A warning beacon has to stand upright on the sloping plastic hood of a driverless truck. This part makes the level seat for it.
- Beacon axis: vertical, 543 mm behind the mast's front and 285 mm to the far side of the centreline.
- Seat: level, 1,118 mm above the floor.
- Hood: a curved 4 mm skin, roughly 16 mm below the seat and falling towards the truck's side. It has a 52 mm hole on the beacon's axis. Its surface is given as a solid to fit against.
- Beacon: 60 g, base 45 mm across, 22 mm thread 16 mm long. Its nut is 6 mm high and 31 mm over the corners, and is tightened from below.
- It must look like part of the hood and bear a 50 N knock.
- Indoor use, 200 a year.

The underside has to match a doubly curved skin, and 200 a year does not pay for a mould. Sintering in PA12 gives that surface directly: the hood's solid is simply cut away from the boss. It is then glued on and painted like the hood.

The top is 66 mm across, a margin of about 10 mm round the beacon's base. It is 6.35 mm thick with a 22.3 mm hole. With the 6 mm nut that uses 12.4 of the 16 mm of thread. Below it the inside opens to 52 mm, the same as the hood's hole, so a socket reaches the nut.

Outside, the boss flares into the hood. A flare run out to nothing would leave a feather edge that does not sinter, so a 79 mm cylinder trims it to a short upright land. This rim is set 3 mm towards the low side, where the flare reaches further. It leaves a glued ring at least 10 mm wide.

CAD program (CadQuery, mm):

```python
"""Beacon boss."""

import math
import cadquery as cq

T6 = 6.35
HOOD_Y = 421.5
HOOD_DRAFT = 3
HUMP_FOOT_Y = 215
HOOD_INSIDE = 200  # well under the skin
HOOD_ROWS = [
    (380, 860, 37, 227, 300, 33, 338, 389, 396), (380, 860, 47, 203, 248, 19, 343, 326, 335), (380, 860, 59, 173, 212, 15, 345, 278, 288),
    (380, 860, 72, 156, 191, 15, 345, 251, 260), (372, 860, 84, 149, 183, 15, 345, 241, 250)]
BOSS_AT, BOSS_TOP, BOSS_D, BOSS_HOLE = (543, 285), 1118, (108, 74, 66), 52
BOSS_RIM_D, BOSS_RIM_SHIFT = 79, 3  # the flare ends in an upright land, set toward the low side of the hood
STOP_HOLE = 22.3
THROUGH = 2100


def hood_section(row):
    """The deck of one section: control points of its blend and straight, then two corners inside the hood."""
    x, z, angle, rail_at, shoulder, blend, deck_y, deck, foot = row
    lean = math.tan(math.radians(HOOD_DRAFT))
    out = cq.Vector(math.cos(math.radians(angle)), 0, math.sin(math.radians(angle)))
    spots = [
        (HOOD_Y - (shoulder - rail_at) * lean, shoulder),
        (deck_y, deck),
        (HUMP_FOOT_Y, foot),
        (HUMP_FOOT_Y, HOOD_INSIDE),
        (HOOD_Y, HOOD_INSIDE),
    ]
    side, corner, hump, low_in, low_out = [cq.Vector(x, y, z) + out * height for y, height in spots]
    down, along = (side - corner).normalized(), (hump - corner).normalized()
    blend = min(blend + 8, 46)
    return [corner + down * blend, corner, corner + along * blend, hump - along * 25, low_in, low_out]


def section_wire(points):
    """A closed section: the blend as a curve, the rest straight."""
    edges = [cq.Edge.makeBezier(points[:3])]
    corners = [*points[2:], points[0]]
    edges += [cq.Edge.makeLine(a, b) for a, b in zip(corners, corners[1:])]
    return cq.Wire.assembleEdges(edges)


def hood_body(before, a, b, after, steps=8):
    """The solid under the skin between sections a and b, lofted smoothly."""
    wires = []
    for i in range(steps + 1):
        t = i / steps
        s = 1 - t
        points = []
        for o, p, q, r in zip(before, a, b, after):
            leave, arrive = p + (q - o) * (1 / 6), q - (r - p) * (1 / 6)
            points.append(p * s**3 + leave * (3 * s * s * t) + arrive * (3 * s * t * t) + q * t**3)
        wires.append(section_wire(points))
    return cq.Solid.makeLoft(wires)


def make_stop_boss():
    x, y = BOSS_AT
    top_edge, waist = (BOSS_D[2] / 2, 0), (BOSS_D[1] / 2, -12)
    profile = (
        cq.Sketch()
        .polygon([
            (STOP_HOLE / 2, 0), top_edge, waist, (BOSS_D[0] / 2, -26),
            (BOSS_HOLE / 2, -26), (BOSS_HOLE / 2, -T6), (STOP_HOLE / 2, -T6), (STOP_HOLE / 2, 0),
        ])
        .vertices(cq.selectors.NearestToPointSelector((*waist, 0)))
        .fillet(14)
        .reset()
        .vertices(cq.selectors.NearestToPointSelector((*top_edge, 0)))
        .fillet(1)
        .reset()
    )
    boss = (
        cq.Workplane("XZ", origin=(x, y, BOSS_TOP))
        .placeSketch(profile)
        .revolve(360, (0, 0, 0), (0, 1, 0))
    )

    rim = cq.Workplane("XY", origin=(x, y + BOSS_RIM_SHIFT, 0)).circle(BOSS_RIM_D / 2).extrude(THROUGH)
    boss = boss.intersect(rim)

    rows = [hood_section(row) for row in HOOD_ROWS]
    for sections in zip(rows, rows[1:], rows[2:], rows[3:]):
        boss = boss.cut(cq.Workplane(obj=hood_body(*sections)))
    return boss


result = make_stop_boss()
```
